- Names one 22 mm lamp, button or switch on a cabinet door.
- Datum: centre of the device's hole in the door. That hole is 22.5 across, with a notch at the top that reaches 12.85 from the centre.
- The device's thread is 22 across. Its rubber seal, 22 inside and 28 outside, presses on this piece and not on the door, so the joint must keep splash out.
- Device heads are 28.7 to 30 across and cover what lies under them.
- Devices stand 80 apart both ways; fingers need room between them.
- The name must be readable at arm's length, below the device.
- Indoors, wiped clean.
- 5,100 a year.

Two jobs sit in one flat piece: a ring that seals and a field that is read. The ring is 28 across with a hole of 22.5. It hides under the smallest head, carries the rubber seal out to its edge, and still covers the door's notch by 1.15.

The field is 45 × 20 with its middle 25 below the device. Its top edge lies 15 down, just where the largest head ends, so none of it is hidden. Between neighbours 35 stays free sideways, and 30 down to the next head. A neck 12 wide joins ring and field.

It is engraving acrylic, black over white and 1.5 thick, stuck to the door so that water can't creep behind the ring, and held by the device as well. A laser cuts it whole and leaves clean edges. A change of size then costs a drawing and no tool.

The same laser cuts the name 0.1 deep, through the black to the white, so wiping can't take it off. A blank field would name nothing, and letters cut in plain black would hardly show. The capitals are about 5 high: at an arm's length of 700, a two-hundredth of the distance asks for 3.5. A line holds some eight letters, and the field has room for two lines.

The program draws the plate for START. The others differ in the name alone, which each takes from the circuit diagram.

The model, in build123d:

```python
"""Legend plate."""

import math
from functools import cache
from build123d import *

DEVICE_HOLE = 22.5
LEGEND_W = 45
LEGEND_H = 20
LEGEND_T = 1.5
LEGEND_DROP = 25
LEGEND_RING = 28
LEGEND_NAME = "START"  # each plate has its own device's name
LETTER_SIZE = 7  # capitals about 5 high
LETTER_DEPTH = 0.1  # through the black to the white


def prism(sketch, start, end, plane=Plane.XY, mode=Mode.ADD, taper=0):
    """Extrudes a sketch along the plane's normal, from start to end."""
    extrude(plane.offset(start) * sketch, abs(end - start), dir=plane.z_dir * math.copysign(1, end - start), taper=taper, mode=mode)


def pads(width, height, start, end, at=((0, 0),), radius=0, plane=Plane.XY, mode=Mode.ADD):
    with BuildSketch() as s:
        with Locations(*at):
            if radius:
                RectangleRounded(width, height, radius)
            else:
                Rectangle(width, height)
    prism(s.sketch, start, end, plane, mode)


def bosses(d, start, end, at=((0, 0),), plane=Plane.XY, mode=Mode.ADD):
    with BuildSketch() as s:
        with Locations(*at):
            Circle(d / 2)
    prism(s.sketch, start, end, plane, mode)


def holes(*sizes, **words):
    bosses(*sizes, **words, mode=Mode.SUBTRACT)


def legend_plate(drop):
    with BuildPart() as p:
        bosses(LEGEND_RING, 0, LEGEND_T)
        pads(12, drop, 0, LEGEND_T, [(0, -drop / 2)])
        pads(LEGEND_W, LEGEND_H, 0, LEGEND_T, [(0, -drop)], radius=1.5)
        holes(DEVICE_HOLE, 0, LEGEND_T)
        with BuildSketch(Plane.XY.offset(LEGEND_T)):
            with Locations((0, -drop)):
                Text(LEGEND_NAME, font_size=LETTER_SIZE)
        extrude(amount=-LETTER_DEPTH, mode=Mode.SUBTRACT)
    return p.part


@cache
def make_legend_plate():
    return legend_plate(LEGEND_DROP)


result = make_legend_plate()
```
